- Protects a servo's lead where it leaves the case, and closes that opening against dust.
- Datum, mm: outer face of the case wall, X outward; Y and Z from the lead's centre.
- Lead: three 1.4 cores side by side at 1.4 pitch, lying across Y.
- Opening: 5.6 wide and 3.0 high, through a wall 1.8 thick. It is open on one long side until a second case piece closes it with an edge 0.85 thick, flush with the outer face.
- The boot may stand out up to 6 mm.
- The lead gets tugged and bent in every direction by hand.
- The boot is threaded on the lead before assembly. 200,000 a year.

The case itself can do the gripping, because its opening closes in two pieces. So the boot has a neck between two flanges and needs no glue. The neck is 5.9 × 3.3 mm, 0.15 mm a side more than the opening, and closing the case squeezes it on to the cores and shuts out dust. On the closing side only the outer 0.85 mm of its 1.8 mm length is squeezed, and the inner flange bears on the wall at the other three sides.

Flanges of 7 × 4 mm, 1.3 mm thick outside and 0.9 mm inside, stop a tug from pulling it either way. Beyond the outer flange, the body tapers from 6.3 × 3.4 to 5.5 × 2.8 mm at its tip, 5 mm from the wall. It bends more easily toward the tip, which spreads the bend instead of kinking the cores at the wall.

The passage is a 4.2 × 1.4 mm slot that follows the flat lead. TPE is soft enough to squeeze and moulds on ordinary injection machines. The mould parts through the narrow sides, and a slide forms the passage.

The model, in build123d:

```python
"""Boot. X runs outward from the case wall, Y across the three cores."""

from build123d import *

EDGE_R = 0.2
LOWER_SEAM = 6.2
LIP_T = 0.85
LIP_PLAY = 0.1
TRAY_WALL = 2 * LIP_T + LIP_PLAY
LEAD_Z = 4.7
CORE_D = 1.4
CORE_PITCH = 1.4
FLANGE, FLANGE_T, BOOT_ROOT, BOOT_TIP, BOOT_L = (7, 4), 1.3, (6.3, 3.4), (5.5, 2.8), 5
NECK, NECK_SQUEEZE, INNER_FLANGE_T = (5.6, 2 * (LOWER_SEAM - LEAD_Z)), 0.15, 0.9  # the neck's walls are squeezed 16% above and below the cores, up to 18% beside them
BOOT_INNER = TRAY_WALL + INNER_FLANGE_T

with BuildPart() as boot:
    with BuildSketch(Plane.YZ):
        RectangleRounded(*FLANGE, 0.7)
    extrude(amount=FLANGE_T)
    fillet(boot.faces().filter_by(Plane.YZ).edges(), 0.3)
    with BuildSketch(Plane.YZ.offset(FLANGE_T)):
        RectangleRounded(*BOOT_ROOT, 0.4)
    with BuildSketch(Plane.YZ.offset(BOOT_L)):
        RectangleRounded(*BOOT_TIP, 0.4)
    loft()
    fillet(boot.faces().sort_by(Axis.X)[-1].edges(), EDGE_R)
    # Neck and inner flange: the bottom cover and the middle case squeeze the neck on to the lead
    with BuildSketch(Plane.YZ):
        Rectangle(*(size + 2 * NECK_SQUEEZE for size in NECK))
    extrude(amount=INNER_FLANGE_T - BOOT_INNER)
    with BuildSketch(Plane.YZ.offset(-BOOT_INNER)):
        RectangleRounded(*FLANGE, 0.7)
    extrude(amount=INNER_FLANGE_T)
    with BuildSketch(Plane.YZ):
        SlotCenterToCenter(2 * CORE_PITCH, CORE_D)
    extrude(amount=BOOT_L, both=True, mode=Mode.SUBTRACT)

result = boot.part
```
